Please design the arm that turns the right front wheel's steering barrel from inside the tub. Origin: kingpin axis, at the barrel's underside; x outboard, y forward, z up, in mm.

- Barrel 32 across. Its underside has M4 threads at y = ±11, and a trunnion of 9.96 diameter runs down from its centre.
- The lower bearing's flange lies at z = -5.5.
- The tie rod's M6 pin stands at x = -55, y = -62; the rod lies above, with its middle at z = 6.5.
- The tub wall stands between x = -22 and -19. Its window is 40 wide and reaches from z = -6.5 to 2. Slit foam on the wall's inside wipes the arm.

The arm goes on from inside, through that window, with the barrel already hanging in its upper bearing. It then swings up to 16° each way. The steering's slip clutch limits the rod's force to 206 N straight ahead and 237 N at full lock. Wet and gritty at the outer end. 12 a year.

Only 5.5 mm lies between barrel and bearing, and the arm has to pass a window. A flat plate does it: 5 mm stainless 304, laser-cut, which leaves 0.5 mm over the bearing's flange.

The outer end is a fork with a 10.2 mm slot open outboard, so it slides round the trunnion from inside. It is 34 mm wide, 6 mm less than the window. Where it crosses the wall it narrows to 22 mm, which leaves room for 16° of swing. The two M4 holes are countersunk from below, as a raised head would touch the bearing.

Inside the tub the plate turns rearward to a reamed 6.1 mm hole for the tie pin. The worst case is full lock with the pin swung toward the wall, where the rod's lever on the neck grows to 70 mm. 237 N x 70 mm is 16.6 N m at the neck, where 5 x 22 mm gives 41 MPa. The rod's middle lies 9 mm above the plate's, which also bends the neck across its thickness and adds about 23 MPa. The rear leg, 18 mm wide, sees about 43 MPa in bending and 17 MPa in twist. All this is far below the 205 MPa at which 304 yields. With the rod's own pull added, the more loaded M4 screw sees about 920 N in shear. Stainless needs no coating that the foam round the window would rub off.

CAD program (build123d, mm):

```python
"""Right steering arm. Its underside lies on z = 0, so the brief's origin, at the barrel's underside, is at z = 5 here."""

from build123d import *

CLEAR = {3: 3.4, 4: 4.5, 5: 5.5, 6: 6.6, 8: 9, 10: 11}
SINK = 2.24  # ISO 10642 head diameter over thread diameter
SIDES = (1, -1)  # forward, rearward
UP = (0, 0, 1)
DOWN = (0, 0, -1)
UNDER = (Align.CENTER, Align.CENTER, Align.MAX)
KNUCKLE_D = 32
TRUNNION_D = 10
LEVER_T = 5
LEVER_IN = 55
LEVER_BACK = 62
LEVER_SCREW = 11
TIE_PIN_HOLE = 6.1


def at(point, way=UP, x=None):
    """A place whose z axis points along way."""
    return Location(Plane(origin=point, x_dir=x, z_dir=way))


def holes(places, d, deep):
    """Holes that go in against the z axis of each place."""
    with Locations(*places):
        Cylinder(d / 2, deep, align=UNDER, mode=Mode.SUBTRACT)


def countersinks(places, d):
    with Locations(*places):
        Cone(0, d / 2, d / 2, align=UNDER, mode=Mode.SUBTRACT)


def sunk_holes(places, thread, deep):
    holes(places, CLEAR[thread], deep)
    countersinks(places, SINK * thread)


def outline(points):
    """A face from (x, y) corners; a third number rounds that corner."""
    with BuildSketch() as sketch:
        Polygon(*[p[:2] for p in points], align=None)
        for p in points:
            if len(p) > 2:
                fillet(sketch.vertices().sort_by_distance((p[0], p[1], 0))[0], p[2])
    return sketch.sketch


def along_z(section, z0, z1, mode=Mode.ADD):
    extrude(Plane.XY.offset(z0) * section, z1 - z0, dir=UP, mode=mode)


def slot(length, width, middle=(0, 0), turn=0):
    with BuildSketch() as sketch:
        with Locations(middle):
            SlotOverall(length, width, rotation=turn)
    return sketch.sketch


s = 1

fork, neck, tail = KNUCKLE_D / 2 + 1, 11, 9
points = [(10, fork, 4), (-10, fork, 6), (-16, neck, 6), (-LEVER_IN - tail, neck, 18), (-LEVER_IN - tail, -LEVER_BACK - tail, 8), (tail - LEVER_IN, -LEVER_BACK - tail, 8),
          (tail - LEVER_IN, -neck, 6), (-16, -neck, 6), (-10, -fork, 6), (10, -fork, 4)]
with BuildPart() as arm:
    along_z(outline([(s * p[0], *p[1:]) for p in points][::s]), 0, LEVER_T)
    along_z(slot(30, TRUNNION_D + 0.2, (s * (15 - (TRUNNION_D + 0.2) / 2), 0)), 0, LEVER_T, Mode.SUBTRACT)
    sunk_holes([at((0, k * LEVER_SCREW, 0), DOWN) for k in SIDES], 4, LEVER_T)
    holes([(-s * LEVER_IN, -LEVER_BACK, LEVER_T)], TIE_PIN_HOLE, LEVER_T)

result = arm.part
```
